- Closes one wound slot of a motor core, so that no wire can spring out into the turning magnets.
- All radii are from the motor's axis, and offsets are from the slot's centre line.
- The slot is already lined with paper. Inside, the lining has R0.46 shoulders centred at 12.6 mm and 0.44 mm to each side, so it reaches 13.06 mm.
- The lining stops 0.49 mm either side of the centre line and leaves the mouth open.
- The outermost wires reach 12.90 mm.
- The core with its end insulation is 22.5 ± 0.2 mm long. The wedge can go in only from an end, after the wires.
- Copper peaks near 160 °C; varnish is baked on afterwards.
- 9,000 a year are needed.

Only 0.16 mm lies between the outermost wires and the lining, so the wedge must be thin and still stiff enough to push in from the end. A strip of 0.13 mm aramid paper fits and stands the heat. Formed hot into a shallow channel, it is much stiffer along its length than a flat strip.

The channel is 1.79 mm wide and 0.45 mm high. Its R0.45 corners follow the lining's shoulders with 0.01 mm of play. It bridges the opening and laps the lining by about 0.7 mm on each side, so a wire that pushes outward presses the wedge against paper backed by the tooth tips.

It is 23.3 mm long and stands 0.4 mm out at each end. On the longest core 0.3 mm is left, so the slot is closed over its whole length.

The model, in FreeCAD:

```python
"""Slot wedge. A shallow channel that lies inside the liner's legs and shuts the slot on +x."""

import math
import FreeCAD as App
import Part
from FreeCAD import Vector

SLOTS = 18
CORE_L = 22.0  # stacked to height and baked between stops: a sheet more or less holds it to +-0.2
TOOTH_W = 2.4
SLOT_HEAD, SHOULDER_R = 12.6, 0.55  # a square head, with a round shoulder under each tooth tip: how far out their centres lie, and their radius
SLOT_PITCH = 360 / SLOTS
FIBRE_T = 0.25
LINER_T, WEDGE_T, SLOT_PLAY = 0.08, 0.13, 0.01
CUFF = 0.4  # liners and wedges stand out of the end insulators by this, and by 0.3 on the longest core
WEDGE_INSET = LINER_T + 2 * SLOT_PLAY
FACE = CORE_L / 2 + FIBRE_T  # from the core's middle to an end insulator's face
LINER_L = 2 * (FACE + CUFF)


def slot_half(radius):
    """From a point on a slot's centre line to the flank of the tooth beside it."""
    return radius * math.sin(math.radians(SLOT_PITCH / 2)) - TOOTH_W / 2


SHOULDER_OFF = (slot_half(SLOT_HEAD) - SHOULDER_R) / math.cos(math.radians(SLOT_PITCH / 2))  # from the slot's centre line to a shoulder's centre

radius = SHOULDER_R - WEDGE_INSET
inner = radius - WEDGE_T


def shoulder_point(r, angle, side):
    """A point at radius r about the shoulder's centre on one side (+1 or -1), angle degrees from +x."""
    a = math.radians(angle)
    return Vector(SLOT_HEAD + r * math.cos(a), side * (SHOULDER_OFF + r * math.sin(a)), -LINER_L / 2)


profile = Part.Wire([
    Part.Arc(shoulder_point(radius, 90, -1), shoulder_point(radius, 45, -1), shoulder_point(radius, 0, -1)).toShape(),
    Part.LineSegment(shoulder_point(radius, 0, -1), shoulder_point(radius, 0, 1)).toShape(),
    Part.Arc(shoulder_point(radius, 0, 1), shoulder_point(radius, 45, 1), shoulder_point(radius, 90, 1)).toShape(),
    Part.LineSegment(shoulder_point(radius, 90, 1), shoulder_point(inner, 90, 1)).toShape(),
    Part.Arc(shoulder_point(inner, 90, 1), shoulder_point(inner, 45, 1), shoulder_point(inner, 0, 1)).toShape(),
    Part.LineSegment(shoulder_point(inner, 0, 1), shoulder_point(inner, 0, -1)).toShape(),
    Part.Arc(shoulder_point(inner, 0, -1), shoulder_point(inner, 45, -1), shoulder_point(inner, 90, -1)).toShape(),
    Part.LineSegment(shoulder_point(inner, 90, -1), shoulder_point(radius, 90, -1)).toShape(),
])
wedge = Part.Face(profile).extrude(Vector(0, 0, LINER_L))

result = wedge
Part.show(result)
```
